The battery bay of a polar rover is lined against the cold. This part covers one of its two end walls on the inside.

- The wall to be covered is 672 mm wide, which leaves 20 mm free at each side, and 398 mm high between the floor and top linings.
- The batteries stand 45 mm from the wall, and air should be able to pass between.
- Two cable connectors come through the wall, 280 mm to each side of the middle and 149 mm above the centre of the free height. Their nuts measure up to 44 mm across the corners, and must stay within reach of a spanner.
- With 5 °C inside and -40 °C outside, at most 25 W may leave through this wall.
- Meltwater and condensation occur.
- Six a year, for front and rear walls alike.

Heat loss sets the thickness. The wall has 0.27 m², and closed-cell foam conducts about 0.035 W/mK. At 20 mm and a difference of 45 K, that gives 0.035 × 0.27 × 45 / 0.02 = 21 W, inside the limit even before the air films help. It also leaves 25 mm of air in front of the batteries. Closed cells matter because foam that soaks up meltwater stops insulating.

The sheet is cut to 672 × 398 mm, so that it meets the floor and top linings without gaps.

Two 52 mm holes go round the connectors. They leave 4 mm around the largest nut, enough for a thin socket, and expose little bare wall. The holes lie symmetrically, so one shape serves both ends. It is cut flat from sheet and glued to the wall.

The part in CadQuery (millimetres):

```python
"""End lining."""

import cadquery as cq

TUBE = 30
KEEL_Z = 300
DECK_Z = 770
BOX_T = 2
BOX_X = 358
BOX_Z = KEEL_Z + TUBE
GLAND_X, GLAND_Z = 280, 700
FOAM_T = 20
BOTH = (-1, 1)


def round_holes(sketch, points, d):
    """Round holes in the sketch that is being drawn."""
    return sketch.pushPoints(points).circle(d / 2)


ROOM_X = BOX_X - BOX_T
LINING_H, LINING_Z = DECK_Z - BOX_Z - BOX_T - 2 * FOAM_T, (DECK_Z + BOX_Z + BOX_T) / 2

foam = cq.Workplane("XY").rect(2 * (ROOM_X - FOAM_T), LINING_H)
foam = round_holes(foam, [(s * GLAND_X, GLAND_Z - LINING_Z) for s in BOTH], 52)
foam = foam.extrude(FOAM_T)

result = foam
```
